Driven pulley for a robot's elbow. It sits on the input of a strain-wave reducer and takes a 9 mm wide round-tooth belt of 5 mm pitch; the ratio calls for 32 teeth.

Heights count from the reducer's input face, outward. The input has a 29 mm bore for centring and six M3 threads on a 35.5 mm circle, 8.5 mm deep; its face is 42 mm across. Round it stands the arm's wall, 10 mm high with a 48 mm hole, in which the pulley turns; the screw heads on that wall reach 16 mm. The belt's middle runs at 23.5 mm. Nothing may stand out beyond 29 mm. The motor's pulley has flanges that guide the belt, and the belt must slide onto this one from outside.

Torque is 1.35 N m rated and about three times that at peak, at up to 5,600 rpm, reversing constantly. Dry, under a cover. Yearly need: 3,000.

The teeth come ready on 6061-T6 toothed bar, so the pulley only has to be turned and drilled. Aluminium keeps the inertia low at 5,600 rpm.

- The toothed rim is 11 mm wide, 1 mm more than the belt at either side, and centred at 23.5 mm. It has no flanges, so the belt slides on.
- Below it the bar is turned down to a 42 mm hub, as wide as the reducer's input face. It clears the arm's 48 mm hole by 3 mm all round; the toothed rim, 49.8 mm across, starts at 18 mm, 2 mm above the screw heads.
- A 2 mm spigot of 28.96 mm centres it in the 29 mm bore.
- Six M3 × 30 screws go through 25 mm of hub and 5 mm into the input. Their clamping carries the torque, so no key is needed.
- A recess 4 mm deep sinks the screw heads below the end. It leaves 1.7 mm under the tooth roots.

The part in CadQuery (millimetres):

```python
"""Elbow pulley."""

import math
import cadquery as cq

PLAY = 0.04  # comes off pilots that slide in
BREAK = 0.4  # chamfer of turned edges
LARGE_PULLEY = 29

# HTD5 toothing
pitch, face, land, groove_d, depth, tip_r = 5, 11, 0.57, 3.3, 2.15, 0.48
teeth = 32

# Unit 25
bore, hub, hub_pcd, clear = 29, 42, 35.5, 3.4
wall, recess = 1.5, 4


def polar(r, angle):
    return (r * math.cos(math.radians(angle)), r * math.sin(math.radians(angle)))


def turn(p, angle):
    return polar(p.Length, angle + math.degrees(math.atan2(p.y, p.x)))


pitch_radius = teeth * pitch / (2 * math.pi)
tip_d = round(2 * (pitch_radius - land), 2)
over_teeth = tip_d + 0.2  # the lathe passes over the teeth at this diameter
teeth_from, sunk = LARGE_PULLEY - face, LARGE_PULLEY - recess

pilot_r, hub_r, rim_r = (bore - PLAY) / 2, hub / 2, over_teeth / 2
bore_r = bore / 2 - wall

pulley = (
    cq.Workplane("XZ")
    .polyline([
        # outside
        (pilot_r - BREAK, -2), (pilot_r, -2 + BREAK), (pilot_r, 0),
        (hub_r - BREAK, 0), (hub_r, BREAK), (hub_r, teeth_from),
        (rim_r - BREAK, teeth_from), (rim_r, teeth_from + BREAK),
        (rim_r, LARGE_PULLEY - BREAK), (rim_r - BREAK, LARGE_PULLEY),
        # inside
        (hub_r + BREAK, LARGE_PULLEY), (hub_r, LARGE_PULLEY - BREAK), (hub_r, sunk),
        (bore_r + BREAK, sunk), (bore_r, sunk - BREAK),
        (bore_r, -2 + BREAK), (bore_r + BREAK, -2),
    ])
    .close()
    .revolve(360, (0, 0, 0), (0, 1, 0))
)

# screw holes
screw_holes = (
    cq.Workplane("XY", origin=(0, 0, -0.5))
    .polarArray(hub_pcd / 2, 30, 360, 6)
    .circle(clear / 2)
    .extrude(sunk + 1)
)
pulley = pulley.cut(screw_holes)

# The outline of an HTD pulley: round grooves that run into the lands by the tip radius.
tip, groove = tip_d / 2, groove_d / 2
root, eye = tip - depth + groove, tip - tip_r
angle = math.degrees(math.acos((root ** 2 + eye ** 2 - (groove + tip_r) ** 2) / (2 * root * eye)))
centre, land_end = cq.Vector(*polar(eye, angle)), cq.Vector(*polar(tip, angle))
flank = centre + (cq.Vector(root, 0) - centre).normalized() * tip_r
corner = centre + (flank + land_end - centre * 2).normalized() * tip_r
tooth = [
    (cq.Vector(corner.x, -corner.y), cq.Vector(flank.x, -flank.y)),
    (cq.Vector(root - groove, 0), flank),
    (corner, land_end),
    (cq.Vector(*polar(tip, 180 / teeth)), cq.Vector(*polar(tip, 360 / teeth - angle))),
]

tooth_gaps = (
    cq.Workplane("XY", origin=(0, 0, teeth_from - 1))
    .circle(tip + 1)
    .moveTo(*polar(tip, -angle))
)
for k in range(teeth):
    for middle, end in tooth:
        tooth_gaps = tooth_gaps.threePointArc(turn(middle, 360 * k / teeth), turn(end, 360 * k / teeth))
tooth_gaps = tooth_gaps.close().extrude(face + 2)

result = pulley.cut(tooth_gaps)
```
